Design the crank that drives our palletizing robot's upper arm through a rod. Datum: shoulder axis and the robot's middle plane; x forward, y left, z up.

- Reducer output at y = -165, facing the crank: 290 mm spigot, 6 mm deep; twelve M16 screws, nine at radius 115 and three at 88, reaching 23 mm into the crank. They stand in three groups, centred at 60°, 180° and 300° from forward: one screw at 88 and one at 115 on the centre line, and one at 115 13° to either side. Oil stands round them, between two O-rings in the reducer's face, 146 and 262 mm in bore.
- A bearing of 260 x 320 x 28 between y = -120 and -92 sits on the crank and supports the lower arm.
- Rod pin at x = -500, z = -30, with 50 mm seats. The rod's eye is 74 mm wide, centred on y = 0.
- Travel -20° to +120° from level, front end down. Two buffers, 50 mm high with one M8 screw each, meet frame stops at 122° and -64° from upright, radius 182 to 240, y = -175 to -227.

Peak torque is 13,500 N m; the rod then pulls up to 94 kN. Wash-down plant; 1,000 a year.

The reducer sits at the side and the rod in the middle, so the crank must step 165 mm sideways between hub and fork. That shape, 1,000 times a year, suits a sand casting in ductile iron, milled from both flanks and painted.

The hub's web is 41 mm thick. The M16 holes are drilled 34 mm deep and stay blind, so no oil escapes through them. At 120 kN a screw and a friction of 0.15 the joint holds 23,000 N m, against 13,500.

On the hub's inner side stands a spigot of 260.06 mm, a press fit for the bearing's inner ring.

The fork's gap is 80 mm, 3 mm clear of the rod on each side. Its faces stay as cast, and sand casting can leave each of them 1 mm off, so in a gap of 76 mm, only 1 mm clear on each side, the rod might rub. The cheeks are 40 mm thick: 94 kN on two bores of 50 x 40 mm is 24 MPa. Both bores are ground in one line.

Pockets lighten the neck between hub and fork. One lug above the hub carries both buffers and a reamed 6 mm hole for calibration. Peak torque against a stop presses on the buffer with 13,500 / 0.218 = 62 kN, 46 mm to the side of the lug's root. Without a foot the lug would meet the hub on only about 44 x 36 mm, and the twist alone would give about 230 MPa of shear, where ductile iron EN-GJS-500-7 yields at about 185. So the lug has a foot 120 mm wide along the hub's rim, between y = -125 and -167 and tapering up into the lug. On 120 x 42 mm the twist gives 62,000 x 46 / (0.26 x 120 x 42²) = 52 MPa. The foot stays 8 mm clear of the buffers and the frame's stops.

CAD program (CadQuery, mm):

```python
"""Parallel arm."""

import math
import cadquery as cq

UPPER_RANGE = (-20, 120)
TAIL_X, TAIL_Z = -500, -30  # the parallel rod's pins, on parallel arm and upper arm
STOCK, DRAFT, LEAD_IN = 3, 1.5, 1  # on castings
PRESS = 0.06
PITCH = {8: 1.25, 16: 2}
TOOLING_D = 6.6  # holes that hold a casting on its fixture
LEFT = (0, 1, 0)
RIGHT = (0, -1, 0)
FRONT = (1, 0, 0)


def polar(radius, angle):
    return radius * math.cos(math.radians(angle)), radius * math.sin(math.radians(angle))


SYNC_D, SYNC_DEPTH = 6, 7  # two reamed holes across each axis line up at one known angle, and take the calibration gauge
BEARING_BORE, BEARING_WIDTH = 260, 28  # ball bearing 61852
CARRIER_D = 290
OUT_GROUP = [(115, -13), (115, 0), (115, 13), (88, 0)]
OUTPUT_Y = 165  # the shoulder reducers' output faces
FRONT_STOP_ANGLE, REAR_STOP_ANGLE, OVERTRAVEL = 122, -64, 2  # the frame's stop faces, from upright
DAMPER_SIZE = (50, 34, 50)
DAMPER_R = 218
DAMPER_Y = 192
HUB_R = 168
HUB_WEB = 38
HUB_RECESS = 6
RING_R = 190
RING_Y = 120
CHANNEL_HALF = 40  # the gap's faces stay as cast, each up to 1 mm off
FORK_Y, FORK_R, FORK_BORE = 80, 58, 50


def belt(circles, plane):
    """The outline of a belt round circles (x, y, r), counter-clockwise; a negative r is a hollow."""
    runs = []
    for (x0, y0, r0), (x1, y1, r1) in zip(circles, circles[1:] + circles[:1]):
        runs.append(math.atan2(y1 - y0, x1 - x0) - math.acos((r0 - r1) / math.hypot(x1 - x0, y1 - y0)))

    def on(c, a):
        return c[0] + c[2] * math.cos(a), c[1] + c[2] * math.sin(a)

    outline = cq.Workplane(plane).moveTo(*on(circles[-1], runs[-1]))
    for k, circle in enumerate(circles):
        turn = (runs[k] - runs[k - 1]) % math.copysign(math.tau, circle[2])
        outline = outline.lineTo(*on(circle, runs[k - 1]))
        outline = outline.threePointArc(on(circle, runs[k] - turn / 2), on(circle, runs[k]))
    return outline.close()


def slab(circles, y0, y1, edge=0, draft=DRAFT):
    """A side outline (x, z, r) at y0, drawn sideways to y1 with draft, its far edge rounded."""
    if y1 > y0:
        circles = [(x, -z, r) for x, z, r in reversed(circles)]
    plane = cq.Plane((0, y0, 0), FRONT, LEFT if y1 > y0 else RIGHT)
    body = belt(circles, plane).extrude(abs(y1 - y0), taper=draft)
    return body.faces(">Y" if y1 > y0 else "<Y").edges().fillet(edge) if edge else body


def turned(points):
    """A profile (radius, y), turned about the shoulder axis."""
    return cq.Workplane("XY").polyline(points).close().revolve(360, (0, 0, 0), (0, 1, 0))


def boss(r, y0, y1):
    """A round boss on the shoulder axis, r at y0, drawn to y1 with draft."""
    top = r - abs(y1 - y0) * math.tan(math.radians(DRAFT))
    return turned([(0, y0), (r, y0), (top, y1), (0, y1)])


def plug(x, y, z, d, height):
    """A cylinder that runs to the right from y."""
    return cq.Workplane("XZ", origin=(x, y, z)).circle(d / 2).extrude(height)


def tap_drill(d):
    return round(d - PITCH[d] + 0.01, 1)


def drilled(plane, points, d, depth):
    return cq.Workplane(plane).pushPoints(points).circle(d / 2).extrude(-depth)


def tapped(plane, points, d, depth):
    return drilled(plane, points, d, depth).union(drilled(plane, points, tap_drill(d), depth + 4 * PITCH[d]))


def turn_y(angle):
    return cq.Location((0, 0, 0), (0, 1, 0), angle)


def side_point(place, x, z):
    """A point of a place, as seen from the side."""
    px, _, pz = (place * cq.Location((x, 0, z))).toTuple()[0]
    return px, pz


# The seats of the arm's two dampers, which meet the frame just past the ends of its travel
FRONT_END = FRONT_STOP_ANGLE - UPPER_RANGE[1] - OVERTRAVEL
REAR_END = REAR_STOP_ANGLE - UPPER_RANGE[0] + OVERTRAVEL
CRANK_DAMPERS = [
    turn_y(angle) * cq.Location((-way * DAMPER_SIZE[2], -DAMPER_Y, DAMPER_R)) * turn_y(90 * way)
    for angle, way in ((FRONT_END, 1), (REAR_END, -1))
]
LUG = turn_y((FRONT_END + REAR_END) / 2)  # looks outward, midway between the two dampers

SPIGOT_END_Y, WEB_Y = RING_Y - BEARING_WIDTH, RING_Y + 4

# Hub, with its recess, and the bearing's spigot
body = slab([(0, 0, RING_R + 8), (-330, -52, 58)], -WEB_Y, -OUTPUT_Y - 4, 8)
body = body.union(boss(HUB_R, -OUTPUT_Y + 10, -OUTPUT_Y - HUB_RECESS - STOCK))
body = body.cut(turned([
    (0, -OUTPUT_Y + 4),
    (70, -OUTPUT_Y + 4),
    (72, -OUTPUT_Y - STOCK),
    (CARRIER_D / 2 - STOCK - 1, -OUTPUT_Y - STOCK),
    (CARRIER_D / 2 - STOCK, -OUTPUT_Y - 12),
    (0, -OUTPUT_Y - 12),
]))
body = body.union(boss(BEARING_BORE / 2 + 8, -RING_Y - 10, -SPIGOT_END_Y + STOCK))

# Arm, from the hub to the fork
outline = [(TAIL_X, TAIL_Z, FORK_R), (-330, -56, 56), (-235, -60, 42)]
plan = (
    cq.Workplane("XY", origin=(0, 0, -200))
    .polyline([
        (-600, 100), (-600, -FORK_Y - STOCK), (-440, -FORK_Y - STOCK), (-350, -OUTPUT_Y),
        (-150, -OUTPUT_Y), (-150, -RING_Y - 12), (-215, -RING_Y - 12), (-350, 100),
    ])
    .close()
    .extrude(400)
    .edges("|Z")
    .edges(cq.selectors.NearestToPointSelector((-440, -FORK_Y - STOCK, 0)))
    .fillet(60)
)
arm = slab(outline, 0, FORK_Y + STOCK, 8).union(slab(outline, 0, -OUTPUT_Y + 4, 8)).intersect(plan)
body = body.union(arm)

# Damper lug
front, rear = ([(*side_point(place, way * 25, -5), 5) for way in (1, -1)] for place in CRANK_DAMPERS)
top = (*side_point(LUG, 0, DAMPER_R + 14), 20)
lug = slab([*front, top, *rear], -RING_Y - 8, -DAMPER_Y - 17, 3, 0)
body = body.union(lug.cut(plug(0, -OUTPUT_Y, 0, 2 * HUB_R + 6, 80)))

# The lug's foot, 120 wide on the hub's rim, takes the twist when a buffer meets its stop
foot = [(*side_point(LUG, x, radius), 10) for x, radius in ((67, 167), (0, 238), (-67, 167))]
body = body.union(slab(foot, -WEB_Y - 1, -OUTPUT_Y - 2, 3, 0))

# The fork's gap, and the room for the rod behind it
gap = cq.Workplane("XY", origin=(-515, 0, 0)).box(210, 2 * CHANNEL_HALF, 300).edges("|Z and >X").fillet(15)
rod_room = (
    cq.Workplane("XZ", origin=(0, CHANNEL_HALF, 0))
    .polyline([(-450, -62), (-250, 10), (-250, 80), (-450, 80)])
    .close()
    .extrude(2 * CHANNEL_HALF)
)
body = body.cut(gap).cut(rod_room)

# Pockets
body = body.cut(slab([(-372, -66, 20), (-328, -62, 24)], -190, 10, 8, 0))
body = body.cut(slab([(-378, -50, 32), (-300, -56, 32)], -190, -58, 8, 0))
body = body.cut(slab([(-310, -56, 26), (-275, -58, 22)], -190, -116, 8, 0))
body = body.cut(boss(118, -70, -OUTPUT_Y + HUB_WEB + STOCK).faces("<Y").edges().fillet(5))

# The face that is screwed to the shoulder reducer: hub rim, reducer seat, reducer screws, tooling holes
hub_face = cq.Plane((0, -OUTPUT_Y, 0), FRONT, RIGHT)
# three groups of output screws, between the reducer's crankshafts
output_holes = [polar(r, 60 + 120 * k + turn) for k in range(3) for r, turn in OUT_GROUP]
body = body.cut(plug(0, -OUTPUT_Y - HUB_RECESS, 0, 2 * HUB_R + 1, STOCK + 1))
body = body.cut(turned([
    (0, -OUTPUT_Y),
    (CARRIER_D / 2, -OUTPUT_Y),
    (CARRIER_D / 2, -OUTPUT_Y - HUB_RECESS + LEAD_IN),
    (CARRIER_D / 2 + LEAD_IN, -OUTPUT_Y - HUB_RECESS),
    (0, -OUTPUT_Y - HUB_RECESS),
]))
body = body.cut(tapped(hub_face, output_holes, 16, 26))
body = body.cut(drilled(hub_face, [polar(40, 30 * k) for k in range(12)], TOOLING_D, HUB_WEB + STOCK + 1))

# Spigot end and bearing spigot
spigot_r = (BEARING_BORE + PRESS) / 2
shoulder_r = BEARING_BORE / 2 + 22
body = body.cut(plug(0, -SPIGOT_END_Y + STOCK + 1, 0, BEARING_BORE + 24, STOCK + 1))
body = body.cut(turned([
    (spigot_r, -RING_Y),
    (shoulder_r, -RING_Y),
    (shoulder_r, -SPIGOT_END_Y),
    (spigot_r - LEAD_IN, -SPIGOT_END_Y),
    (spigot_r, -SPIGOT_END_Y - LEAD_IN),
]))

# The fork that carries one pin of the parallel rod: faces, and bore with a lead-in at each end
body = body.cut(plug(TAIL_X, FORK_Y + 10, TAIL_Z, 2 * FORK_R, 10))
body = body.cut(plug(TAIL_X, -FORK_Y, TAIL_Z, 2 * FORK_R, 10))
fork_bore = turned([
    (0, -FORK_Y),
    (FORK_BORE / 2 + LEAD_IN, -FORK_Y),
    (FORK_BORE / 2, -FORK_Y + LEAD_IN),
    (FORK_BORE / 2, FORK_Y - LEAD_IN),
    (FORK_BORE / 2 + LEAD_IN, FORK_Y),
    (0, FORK_Y),
])
body = body.cut(fork_bore.translate((TAIL_X, 0, TAIL_Z)))

# Tooling hole, damper screws and sync hole
body = body.cut(drilled(cq.Plane((-372, 9, -66), FRONT, RIGHT), [(0, 0)], TOOLING_D, 76))
for place in CRANK_DAMPERS:
    body = body.cut(tapped(cq.Plane(place), [(0, 0)], 8, 13))
sync_place = LUG * cq.Location((0, -DAMPER_Y - 6, DAMPER_R + 34 + 1))
body = body.cut(drilled(cq.Plane(sync_place), [(0, 0)], SYNC_D, SYNC_DEPTH + 1))

result = body
```
